Hinge piece for the foot of a launch frame's leg. It stands outdoors on a quay; we need 20 a year.

All sizes are from the hinge bolt's axis. The bolt is M16 and lies level in a fork. The fork's gap is 20 mm, and a 2 mm plastic washer goes on each side of your piece. The fork's sides are 12 mm thick, with tops rounded to 25 mm about the bolt; its floor is 42 mm below.

The leg leans sideways by 17°, along the bolt's direction. It ends in a 110 mm square steel plate, square to the leg, whose underside is 33 mm from the axis measured along the leg. The leg's centreline passes through the bolt's axis, midway between the fork's sides. Your piece joins the plate permanently.

The leg pushes with up to 1.1 kN, and the frame must be able to swing from upright to flat, both ways.

Between the washers there are 16 mm, so 15 mm plate fits with 1 mm of play for zinc and easy turning. The bolt's pressure is 1100 / (16 x 15) = 4.6 MPa; stiffness and weld length count for more than strength here.

The lower end is round, 24 mm in radius about the bolt. It clears the fork's floor by 18 mm at every angle, and the straight flanks above stay clear when the frame lies flat. The width of 48 mm gives a long weld on the leg's plate.

The leg leans across the thickness, so the top must slope by 17°. A laser cuts square edges, so the blank is cut 38 mm long above the axis, and its end is milled at that angle. The two faces are then about 32 and 37 mm long, and the plate sits flat for welding. The piece stands upright while the leg leans, so its middle meets the plate 33 x tan 17° = 10 mm from the plate's middle, towards the plate's higher edge. It must be welded there, or the leg misses the bolt's middle.

The hole is 16.25 mm. Hot-dip zinc on plate this thick averages at least 85 µm, which leaves 16.08 mm. The coat can be thicker, and drops can set in the hole, so if the bolt doesn't pass after galvanising, clear the hole with a 16 mm drill. Galvanising comes after welding.

The model, in OpenSCAD:

```openscad
// Tongue. Its end is milled at the legs' splay.

$fn = 96;

SPLAY = 17;
PIN_D = 16;
TONGUE_W = 48;
TONGUE_T = 15;
ADAPTER_AT = 33;

HINGE_HOLE = PIN_D + 0.25;
TONGUE_L = 38;

module tongue_plan() {
    circle(d = TONGUE_W);
    translate([-TONGUE_W / 2, 0]) square([TONGUE_W, TONGUE_L]);
}

module tongue() {
    difference() {
        rotate([90, 0, 0])
            linear_extrude(TONGUE_T, center = true)
                difference() {
                    tongue_plan();
                    circle(d = HINGE_HOLE);
                }
        rotate([-SPLAY, 0, 0])
            translate([-TONGUE_W, -TONGUE_W, ADAPTER_AT])
                cube([2 * TONGUE_W, 2 * TONGUE_W, TONGUE_L]);
    }
}

tongue();
```
